Staff steer and haul a 100 kg treatment robot by one handle on each side, often in a hurry and with gloves on.

- It sits in a shallow well, 3 mm deep, in the side panel. The well's floor is flat, about 204 x 42 mm with round ends, and is the datum.
- Behind the floor the steel frame offers two M5 threads, 164 mm apart along the well, centred.
- A pull of 400 N straight outward at the middle must leave no damage.
- A hand in a thin disposable glove must close round it, with no sharp edges.
- It should stand out from the panel by no more than 45 mm.
- Daily disinfectant; knocks against door frames.
- 600 a year, the same part for both sides.

Between fixings 164 mm apart, 400 N at the middle bends the handle with at most 400 x 0.164 / 4 = 16.4 N m. A grip 22 mm wide and 16 mm thick with 6 mm corners has a modulus of about 740 mm³, so the stress is about 22 MPa. Cast A356 carries that easily and takes knocks better than a plastic grip.

Sand casting gives the bowed shape without a costly tool at 600 a year. The parting runs along the middle, and both sides lean in from it by 1.5°.

Four gloved fingers want about 30 mm of room over a length of 90 mm, so the underside runs 30 mm over the floor along the middle 90 mm. A hand can't close round a flatter bow: with 22 mm at its middle, the room falls to 20 mm at 25 mm from there and to 11 mm at 48 mm. At 16 mm thick the grip ends 46 mm above the floor and stands out 43 mm from the panel, within the 45 mm. Steep legs of the same section lead down to the feet, and bend less than the middle. The feet are round, 34 mm across, and milled flat underneath. Each has a 5.5 mm hole with a 10 mm counterbore, which sinks the screw's head and leaves 8 mm of metal under it. Square feet and plain counterbores would have sharp edges, which can tear a glove. So the feet's upper edges are rounded by 5 mm, and the cutter that sinks each counterbore also rounds its rim by 1 mm into a slope of 30°. Where the legs meet the feet, the pattern gets fillets of 3 mm, which the program leaves out.

CAD program (FreeCAD, mm):

```python
"""Handle. Its feet stand on y = 0."""

import math
import FreeCAD as App
import Part
from FreeCAD import Vector

CLEAR = {2: 2.4, 2.5: 2.9, 3: 3.4, 4: 4.5, 5: 5.5, 6: 6.6, 8: 9}  # clearance holes
DRAFT = 1.5


def sin(a):
    return math.sin(math.radians(a))


def cos(a):
    return math.cos(math.radians(a))


def tan(a):
    return math.tan(math.radians(a))


def corners(rows):
    """A counter-clockwise polygon of (x, y, radius): for each corner its start, middle, end and radius."""
    out = []
    for a, b, c in zip([rows[-1], *rows], rows, [*rows[1:], rows[0]]):
        u = Vector(b[0] - a[0], b[1] - a[1], 0).normalize()
        v = Vector(c[0] - b[0], c[1] - b[1], 0).normalize()
        turn = math.atan2(u.cross(v).z, u.dot(v))
        side, inward = math.copysign(1, turn), Vector(-u.y - v.y, u.x + v.x, 0).normalize()
        tip = Vector(b[0], b[1], 0)
        radius = b[2] if len(b) > 2 else 0
        leg = radius * math.tan(abs(turn) / 2)
        middle = tip + inward * (side * radius * (1 / math.cos(turn / 2) - 1))
        out.append((tip - u * leg, middle, tip + v * leg, radius))
    return out


def outline(rows):
    """The face inside a polygon with rounded corners."""
    bends, edges = corners(rows), []
    for (start, middle, end, radius), after in zip(bends, [*bends[1:], bends[0]]):
        if radius:
            edges.append(Part.Arc(start, middle, end).toShape())
        if (after[0] - end).Length > 1e-4:
            edges.append(Part.LineSegment(end, after[0]).toShape())
    return Part.Face(Part.Wire(edges))


def turned(rows):
    """The solid of revolution about Y of a counter-clockwise profile of (r, y) or (r, y, corner radius)."""
    return outline(rows).revolve(Vector(0, 0, 0), Vector(0, 1, 0), 360)


HANDLE_SCREWS = 164
HANDLE_GRIP = 8
HANDLE_ROOM = (90, 30)  # for four gloved fingers: its length, and its height over the floor
HANDLE_BAR = (22, 16, 6)  # the grip's width, thickness and corner radius
HANDLE_BEND, HANDLE_SLOPE = 6, 70  # the elbows' inner radius, and the legs' slope
HANDLE_FOOT, HANDLE_PAD = 34, 14  # the feet's diameter and height


def handle_bow():
    """A straight grip, and on each side an elbow and a leg that runs on below the floor."""
    (length, room), (width, thick, r) = HANDLE_ROOM, HANDLE_BAR
    low, high, half = HANDLE_BEND, HANDLE_BEND + thick, width / 2
    lean = half * tan(DRAFT)  # from the parting
    section = [(low + lean, -half, r), (high - lean, -half, r), (high, 0), (high - lean, half, r), (low + lean, half, r), (low, 0)]
    centre = Vector(length / 2, room - HANDLE_BEND, 0)  # of the elbow, from which the section is measured
    across = App.Rotation(Vector(0, 1, 0), Vector(0, 0, 1), Vector(1, 0, 0), "ZXY")
    start = outline(section).transformed(App.Placement(centre, across).toMatrix())
    end = start.rotated(centre, Vector(0, 0, -1), HANDLE_SLOPE)
    side = [
        start.revolve(centre, Vector(0, 0, -1), HANDLE_SLOPE),
        end.extrude(Vector(cos(HANDLE_SLOPE), -sin(HANDLE_SLOPE), 0) * (room + 8)),
    ]
    other = [part.rotated(Vector(0, 0, 0), Vector(0, 1, 0), 180) for part in side]
    return [start.extrude(Vector(-length, 0, 0)), *side, *other]


holes = [Vector(side * HANDLE_SCREWS / 2, 0, 0) for side in (-1, 1)]
foot = turned([(0, -3), (HANDLE_FOOT / 2, -3), (HANDLE_FOOT / 2, HANDLE_PAD - HANDLE_FOOT / 2 * tan(DRAFT), 5), (0, HANDLE_PAD)])
mouth = HANDLE_PAD - 0.6  # here the counterbore's rim is rounded into a slope of 30 degrees
counterbore = turned([(0, HANDLE_GRIP), (5, HANDLE_GRIP), (5, mouth, 1), (7, mouth + 2 * tan(30)), (7, 20), (0, 20)])

bow = handle_bow()
handle = bow[0].multiFuse(bow[1:] + [foot.translated(p) for p in holes]).removeSplitter()
handle = handle.cut(Part.makeBox(240, 40, 80, Vector(-120, -40, -40)))  # all below the floor
for p in holes:
    handle = handle.cut(Part.makeCylinder(CLEAR[5] / 2, 40, p, Vector(0, 1, 0)))
    handle = handle.cut(counterbore.translated(p))

result = handle.removeSplitter()
Part.show(result)
```
